- Gear wheel in the second of four reduction stages of a metal-geared micro servo.
- It sits on a steel pinion's stem, Ø2.03 mm, against a shoulder. That shoulder is z = 0; the stem runs downward.
- It is driven at 6.0 mm centres by an 8-tooth pinion, module 0.3, 20 degrees, shifted outward by 0.55 module. That pinion's teeth reach from z = -0.95 to 0.3.
- Another wheel turns below, top face at z = -0.95, and can rise 0.25 mm. The one above starts at z = 0.35.
- Torque passed to the stem: 22 mN m at stall. Speed up to about 1,400 rpm, in grease.
- Centres may be a little close, since the axes sit in moulded seats; the mesh must not bind.
- 300,000 a year.

Centres of 6.0 mm at module 0.3 make 40 teeth in all, so this wheel has 32. Its teeth are shifted inward by 0.55 module to match the pinion.

Between the neighbours there is little height. A 0.6 mm disc leaves 0.35 mm below, more than the lower wheel's 0.25 mm rise. The teeth see only about 5 N, so that face is enough.

A flat disc suits brass strip: C260 is blanked, the hole reamed to 2.0 mm, and the teeth hobbed. The hole is 0.03 mm smaller than the stem. To pass 22 mN m the joint needs 22 N of friction at its 1 mm radius, or about 6 MPa over its surface, so a plain press will do without key or flat.

The teeth are cut 0.035 mm thin to keep the mesh free when the moulded centres come out close. Little of that play reaches the output, two stages later.

The part in FreeCAD (millimetres):

```python
"""Second wheel. Here z = 0 is its underside; the pinion's shoulder, z = 0 in the brief, meets the top face at z = 0.6."""

from math import acos, cos, degrees, radians, sin, tan

import FreeCAD as App
import Part
from FreeCAD import Vector

FAST_BACKLASH = 0.035  # off each gear's teeth; more off wheels 1 to 3, whose play hardly reaches the horn

MODULE = 0.3  # the shop's finest hob; the first three stages would be module 0.2
TEETH = 32
SHIFT = -0.55
FACE = 0.6
PRESSURE_ANGLE = 20
SEAT_D = 2

pitch_r = MODULE * TEETH / 2
tip_r = pitch_r + MODULE * (SHIFT + 1)
root_r = pitch_r + MODULE * (SHIFT - 1.25)


def polar(r, angle):
    return Vector(r * cos(radians(angle)), r * sin(radians(angle)), 0)


def gear_outline():
    """Involute teeth, the first one on +x."""
    pressure = radians(PRESSURE_ANGLE)
    base_r = pitch_r * cos(pressure)
    thickness = MODULE * (radians(90) + 2 * SHIFT * tan(pressure)) - FAST_BACKLASH

    def flank_angle(r):
        roll = acos(base_r / r)
        return degrees(thickness / (2 * pitch_r) + tan(pressure) - pressure - tan(roll) + roll)

    radii = [base_r, (base_r + tip_r) / 2, tip_r]
    foot_angle = flank_angle(base_r)
    pitch_angle = 360 / TEETH
    edges = []
    for i in range(TEETH):
        middle = i * pitch_angle
        right = [polar(r, middle - flank_angle(r)) for r in radii]
        left = [polar(r, middle + flank_angle(r)) for r in reversed(radii)]
        right_root = polar(root_r, middle - foot_angle)
        left_root = polar(root_r, middle + foot_angle)
        next_root = polar(root_r, middle + pitch_angle - foot_angle)

        right_flank = Part.BSplineCurve()
        right_flank.interpolate(right)
        left_flank = Part.BSplineCurve()
        left_flank.interpolate(left)

        edges += [
            Part.LineSegment(right_root, right[0]).toShape(),
            right_flank.toShape(),
            Part.Arc(right[-1], polar(tip_r, middle), left[0]).toShape(),
            left_flank.toShape(),
            Part.LineSegment(left[-1], left_root).toShape(),
            Part.Arc(left_root, polar(root_r, middle + pitch_angle / 2), next_root).toShape(),
        ]
    return Part.Face(Part.Wire(edges))


disc = gear_outline().extrude(Vector(0, 0, FACE))
disc = disc.cut(Part.makeCylinder(SEAT_D / 2, FACE + 2, Vector(0, 0, -1)))

result = disc
Part.show(result)
```
